- Seals the nozzles of an ink cartridge while its cap is on.
- In mm: x from the nozzle face, outward negative; y from the contact wall.
- The sealing surface is flat, at x 0.05. The seal must pass round a 13.6 × 3 nozzle window at y 10 and two epoxy beads, 0.3 proud, that reach 7.7 from its centre and are 5.6 wide.
- The cap's tongue has a bed 10.4 wide at x −1.1, leaning away by 0.6°, which slopes off at about 17° to y beyond y 19.6.
- Fixings on the cap: a 7.4 × 0.9 slot through its front strip (x −1.1 to −0.2, y −2.1 to −0.75), and a 5.5 × 1.2 peg at y 23.5, about 1.2 proud of the slope.
- Closing force is about 3 N. The tongue gives about 0.3, and more toward its free end at high y.
- No air may be pushed into the nozzles.
- Fitted by hand; 500,000 a year.

A seal that closes at 3 N has to be soft and narrow. The pad is soft silicone, compression moulded and parted at its back, so no flash lies on the seal.

It is a thin frame with a 16.4 × 6.6 mm opening, which clears the epoxy beads by 0.5 mm. Round the opening stands a ridge 0.8 mm high, only 0.3 mm wide at its tip and flared by 10° so it doesn't fold over.

The ridge overlaps the sealing surface by 0.55 mm. The cap gives 0.3 mm, which leaves about 0.25 mm of squeeze in a 1.8 mm height. The crest rises by 1° toward the tongue's free end, to make up for its give.

A 0.3 mm groove in the back lets trapped air out as the pad closes.

One end has a lip that pushes through the slot, with a head 0.4 mm wider on each side. The other has a hole 0.2 mm smaller than the peg, so the pad holds without glue.

The part in CadQuery (millimetres):

```python
"""Cap pad. A thin soft frame that seals round the nozzles; the holder's bed closes its back. Drawn unsqueezed."""

import cadquery as cq
from math import cos, radians, sin, tan

CLIP_DRAFT = 0.6
FLARE = tan(radians(CLIP_DRAFT))
SNOUT_D = 20
FLEX_T = 0.15
FLEX_SEAT = 0.2
FLEX_FACE = FLEX_SEAT - FLEX_T
HEAD_Y = SNOUT_D / 2
CLIP_T = 1.35
CLIP_FRONT = -2.1
CLIP_BACK = CLIP_FRONT + CLIP_T
CUP_X = -1.7
HOLDER_TILT = 3
BED_X, BED_Y, BED_R = -1.1, 19.6, 4  # the pad lies on a raised bed of the holder: its face, and where it turns down toward the tip
PEG = (25.6, 5.5, 1.2, 1.7)  # along the holder, length, width and height: on its inner face, in a hole of the pad's tail
PAD_L, PAD_W, PAD_T, PAD_R, PAD_OPENING = 27.7, 10.4, 0.9, 2.5, (16.4, 6.6)
LIP_Y, LIP_W, LIP_R = -3.3, 7.4, 2
LIP_BARB, PEG_GRIP = 0.4, 0.2  # the tail's hole is so much smaller than its peg
SEAL_TIP, SEAL_TAPER = 0.3, 10
SQUEEZE = 0.55  # at about 3 N, the cap gives 0.3 of this and the pad the rest, 14% of its height
SEAL_TILT = 1  # the seal stands higher toward the tongue's free end, by as much as that gives
VENT_W = 0.3  # a long groove in the pad's back lets air out as it is squeezed, and next to no vapour
VENT = [(-2, 17.5, 0), (-2, 18.9, 0.3), (PAD_W, 18.9, 0)]  # across and along the bed
HOLDER = cq.Plane((CUP_X, CLIP_FRONT, 0), (0, 0, 1), (-cos(radians(HOLDER_TILT)), -sin(radians(HOLDER_TILT)), 0))
BED = cq.Plane((BED_X, 0, 0), (0, 0, 1), (-1, -FLARE, 0))  # the bed's face, as HOLDER is the inner face of the cap's tongue: x across it, y along it, z away from the cartridge; it leans by the cap's draft


def rounded(corners):
    """A sketch through corners (x, y, radius), counterclockwise."""
    points = [c[:2] for c in corners]
    sketch = cq.Sketch().polygon([*points, points[0]])
    for x, y, r in corners:
        if r:
            sketch = sketch.reset().vertices(cq.selectors.NearestToPointSelector((x, y, 0))).fillet(r)
    return sketch.reset()


def on_holder(along, lift=0):
    """(x, y) of a point along the holder, lifted off its inner face."""
    return HOLDER.toWorldCoords((0, along, -lift)).toTuple()[:2]


def pad_bed():
    """The raised bed on the holder's inner face; a ramp leads down from its far end."""
    root = CLIP_FRONT + 0.5
    side = [(*on_holder(0.5, -0.5), 0), (BED_X - root * FLARE, root, 0), (BED_X - BED_Y * FLARE, BED_Y, BED_R), (*on_holder(PAD_L), 0), (*on_holder(PAD_L, -0.5), 0)]
    return cq.Workplane("XY").placeSketch(rounded(side)).extrude(PAD_W / 2, both=True)


face_x = BED_X + PAD_T
tilt = radians(SEAL_TILT)
crest = cq.Plane((FLEX_FACE + SQUEEZE, HEAD_Y, 0), (sin(tilt), cos(tilt), 0), (-cos(tilt), sin(tilt), 0))  # facing down into the pad

outline = [(-PAD_W / 2, 0, 0), (PAD_W / 2, 0, 0), (PAD_W / 2, PAD_L, PAD_R), (-PAD_W / 2, PAD_L, PAD_R)]
pad = cq.Workplane(HOLDER).placeSketch(rounded(outline)).extrude(-4)
side = [(-5, CLIP_BACK, 0), (face_x, CLIP_BACK, 0), (face_x, BED_Y, BED_R + PAD_T), (*on_holder(PAD_L + 0.3, PAD_T), 0), (*on_holder(PAD_L + 0.3, -1), 0)]
pad = pad.intersect(cq.Workplane("XY").placeSketch(rounded(side)).extrude(PAD_W, both=True))

peg_hole = cq.Workplane(HOLDER).center(0, PEG[0]).slot2D(PEG[1] - PEG_GRIP, PEG[2] - PEG_GRIP).extrude(-2 * PEG[3])
pad = pad.cut(peg_hole).cut(pad_bed())

seal = cq.Sketch().rect(*[v + 2 * SEAL_TIP for v in PAD_OPENING]).vertices().fillet(1 + SEAL_TIP).reset()
pad = pad.union(cq.Workplane(crest).placeSketch(seal).extrude(SQUEEZE + PAD_T, taper=-SEAL_TAPER))

opening = cq.Sketch().rect(*PAD_OPENING).vertices().fillet(1).reset()
pad = pad.cut(cq.Workplane("YZ", origin=(face_x, HEAD_Y, 0)).placeSketch(opening).extrude(5, both=True))

(vent_x, vent_start, _), (_, vent_y, vent_r), (vent_end, _, _) = VENT
half = VENT_W / 2
groove = [
    (vent_x + half, vent_start, 0),
    (vent_x + half, vent_y - half, vent_r - half),
    (vent_end, vent_y - half, 0),
    (vent_end, vent_y + half, 0),
    (vent_x - half, vent_y + half, vent_r + half),
    (vent_x - half, vent_start, 0),
]
pad = pad.cut(cq.Workplane(BED).placeSketch(rounded(groove)).extrude(-VENT_W))

# The lip passes through the strip, and its round head catches outside
head, neck = LIP_W / 2 + LIP_BARB, LIP_W / 2
edge = [(CLIP_BACK + 0.5, neck, 0), (CLIP_FRONT, neck, 0), (CLIP_FRONT, head, 0.15), (LIP_Y, head - 1, LIP_R)]
lip = rounded([*edge, *[(y, -z, r) for y, z, r in edge[::-1]]])
pad = pad.union(cq.Workplane("YZ", origin=(face_x, 0, 0)).placeSketch(lip).extrude(-PAD_T))

result = pad
```
